- Stops a round insulating bar from sliding endways out of the copper blades that it moves.
- Datum: the bar's end face. The bar is 13 mm in diameter, and the outermost blade's face lies 9.5 mm back from the datum.
- The bar passes through a slot in that blade, 14 mm long and 13.2 mm wide. The part must not slip through it, nor pinch the blade.
- At one end of the bar a fixed wall stands 14 mm beyond the datum.
- The bar must not be notched or drilled.
- Loads are stray end thrusts only.
- The blade is live and warm, so the part must insulate and not feed a fire.
- It may be destroyed when the bar is taken out for repair.
- 6,000 a year.

Since the bar may not be cut into, the stop has to grip its outside. A cup glued over the end does that, and it can be cut off and renewed at a repair.

It is moulded in flame-retardant PA6. The outside is 15.2 mm at the mouth, wider than the blade's 14 mm slot. The cup is 10 mm long with a 1 mm end wall. With the bar home against that wall, the mouth stops 0.5 mm short of the blade, which stays free.

The bore is 9 mm deep and tapers with the draft, fitting the bar closely at its inner end, with 0.05 mm all round. The wall is about 1 mm throughout. A 4 mm hole in the end lets air and surplus glue escape as the cup is pushed on.

The part in CadQuery (millimetres):

```python
"""Bar cap. Its mouth lies at z = 0 and its closed end points up; the bar's end face, the datum, comes to z = 9."""

from math import radians, tan
import cadquery as cq

DRAFT = 0.6
BAR_D = 13
SLEEVE_D = 15
CAP_L = 10
CAP_END = 1
CAP_HOLE = 4


def bar_bore(depth):
    """A moulded bore, which fits the crossbar at its far end."""
    radius = BAR_D / 2 + 0.05
    return (
        cq.Workplane("XY")
        .circle(radius + depth * tan(radians(DRAFT)))
        .extrude(depth, taper=DRAFT)
    )


cap = (
    cq.Workplane("XY")
    .circle(SLEEVE_D / 2 + 0.1)
    .extrude(CAP_L, taper=DRAFT)
    .faces(">Z")
    .edges()
    .fillet(0.6)
    .cut(bar_bore(CAP_L - CAP_END))
    .faces(">Z")
    .workplane(origin=(0, 0, CAP_L))
    .hole(CAP_HOLE)
)

result = cap
```
